This is the front of a chemical cabinet: 800 wide, z 100 to 2400. x counts from its middle, z from the site floor.

- A 585 mm drum, axis at x 25, rolls out at z 495 to 1390. Hands must reach a filter below z 1960.
- A pump, 186 x 210, leaves above z 2000.
- Spills of KOH, HCl, HF or H2O2 in water stand to z 482.
- Door: 684 wide, z 459 to 1947; light hand latches squeeze its 4 mm foam to 3.
- Window: 684 wide, z 2018 to 2343; M6 at x 0, ±124, ±248 (z 2029, 2332) and x ±331 (z 2105, 2256).
- Hinges: M5 at x -363, 12 above and below z 583, 893, 1203, 1513, 1823.
- Signal tower: M5 at x 312 and 360, 4.5 mm cable at x 336, all z 2383.
- Inside, a switch: M4 at x 334, z 702 and 770.
- Polypropylene floor (z 125 to 150) and shelf (z 1963 to 1975) enter the inner face by 2.5, to x ±390.5.

Yearly need: 80.

Polypropylene sheet, 12 mm, resists these chemicals and welds to the floor and shelf. It is routed from both faces.

The doorway is 642 wide, z 482 to 1925. Its lower edge is the spill level. The drum passes with 3.5 mm on the right and 53.5 on the left, and the door still overlaps the wall by 21 mm at each side. The upper opening, z 2039 to 2321, is 282 high, enough for the pump.

Squeezing the full width of the door's foam would ask too much of light latches. A relief 14 wide and 1 deep runs round the doorway, 7 mm from its edge. There the foam keeps its free 4 mm, so only the 7 mm land is squeezed.

Two trenches, 3 deep, take the floor and shelf. The switch's M4 holes are blind, so they open no path through the wall. The other screws are tapped through. The cable's hole is 4.5 mm, the cable's own size, so it guides the cable but doesn't grip it. A glued mount under the roof holds the cable.

The part in FreeCAD (millimetres):

```python
"""Front wall, lying on its inner face: x is the brief's x, y is the brief's z, and z runs from the inner face (0) to the outer face (12)."""

import FreeCAD as App
import Part
from FreeCAD import Vector

COARSE = {4: 0.7, 5: 0.8, 6: 1, 8: 1.25, 10: 1.5, 12: 1.75, 14: 2}
SWITCH_TAP = (4, 8)
BAY_W = 800
SKIRT_Z = 100
ROOF_Z = 2400
SHEET = 12
IN_X = BAY_W / 2 - SHEET
OPENING_W, OPENING_R = 642, 8
SILL_Z, LINTEL_Z = 482, 1925
HATCH_Z = (2039, 2321)
SHELF_Z = 1975
SOFFIT_Z = SHELF_Z - SHEET
FRAME_H = 25
FLOOR_Z, FLOOR_T = SKIRT_Z + FRAME_H, 25
GASKET_LAND, RELIEF_W, RELIEF_DEPTH = 7, 14, 1  # the door's gasket is squeezed on this land only
WINDOW_SCREWS = [(124 * i, z) for i in range(-2, 3) for z in (2029, 2332)] + [(x, z) for x in (-331, 331) for z in (2105, 2256)]
HINGE_X = -338
HINGE_Z = [583 + 310 * i for i in range(5)]
LEAF_SCREW_X, LEAF_SCREW_Z = 25, 12
INTERLOCK_Z = 736
INTERLOCK_HOLES = 68
SWITCH_X = 334
HOUSING_DEPTH = 3
HOUSING_PLAY = 0.6
FLOOR_PLAY = 1
HOUSING_R = 5
HOUSED_Z = {"sump floor": (FLOOR_Z - FLOOR_PLAY, FLOOR_Z + FLOOR_T), "pump shelf": (SOFFIT_Z, SHELF_Z + HOUSING_PLAY)}
CROSS_HOUSINGS = {held: (*[s * (IN_X + HOUSING_DEPTH + HOUSING_R) for s in (-1, 1)], *z) for held, z in HOUSED_Z.items()}
GLAND_LANES = {"J5": (-6, -2.5, 5.6), "J6": (-5.5, 4, 4.5), "J7": (0, 7, 4), "J9": (5.5, 4.5, 4), "J8": (7, -1.5, 4.5), "draught": (1.5, -6.5, 4)}  # holes of a cable gland in the roof; only the size of J8, for the tower's cable, is used here
TOWER_X = 336
TOWER_SCREW = (24, -17)
SIDES = (-1, 1)


def drill(d, spots, depth):
    return [Part.makeCylinder(d / 2, depth, Vector(u, v, 0)) for u, v in spots]


def core_size(d, pitch):
    """The stock drill for a tapped hole."""
    return round(d - pitch, 1) if d - pitch < 13 else round(2 * (d - pitch)) / 2


def tap(spots, d, depth):
    """A blind thread, with two pitches of core hole under it."""
    pitch = COARSE[d]
    return drill(core_size(d, pitch), spots, depth + 2 * pitch) + drill(d, spots, depth)


def plate(u0, u1, v0, v1, thickness, radius=0, base=0):
    box = Part.makeBox(u1 - u0, v1 - v0, thickness, Vector(u0, v0, base))
    if not radius:
        return box
    corners = [e for e in box.Edges if abs(e.tangentAt(e.FirstParameter).z) > 0.5]
    return box.makeFillet(radius, corners)


def around_opening(out):
    return plate(-OPENING_W / 2 - out, OPENING_W / 2 + out, SILL_Z - out, LINTEL_Z + out,
                 RELIEF_DEPTH, OPENING_R + out, SHEET - RELIEF_DEPTH)


def leaf_screws(side):
    return [(HINGE_X + side * LEAF_SCREW_X, z + s * LEAF_SCREW_Z) for z in HINGE_Z for s in SIDES]


def interlock_screws(x):
    return [(x, INTERLOCK_Z + s * INTERLOCK_HOLES / 2) for s in SIDES]


TOWER_SCREWS = [(TOWER_X + s * TOWER_SCREW[0], ROOF_Z + TOWER_SCREW[1]) for s in SIDES]

wall = plate(-BAY_W / 2, BAY_W / 2, SKIRT_Z, ROOF_Z, SHEET)
wall = wall.cut(plate(-OPENING_W / 2, OPENING_W / 2, SILL_Z, LINTEL_Z, SHEET, OPENING_R))
wall = wall.cut(plate(-OPENING_W / 2, OPENING_W / 2, *HATCH_Z, SHEET, OPENING_R))
wall = wall.cut(around_opening(GASKET_LAND + RELIEF_W).cut(around_opening(GASKET_LAND)))
for bounds in CROSS_HOUSINGS.values():
    wall = wall.cut(plate(*bounds, HOUSING_DEPTH, HOUSING_R))

holes = drill(6, WINDOW_SCREWS, SHEET)
holes += drill(5, leaf_screws(-1) + TOWER_SCREWS, SHEET)
holes += drill(GLAND_LANES["J8"][2], [(TOWER_X, ROOF_Z + TOWER_SCREW[1])], SHEET)  # guides the tower's cable
holes += tap(interlock_screws(SWITCH_X), *SWITCH_TAP)

result = wall.cut(holes).removeSplitter()
Part.show(result)
```
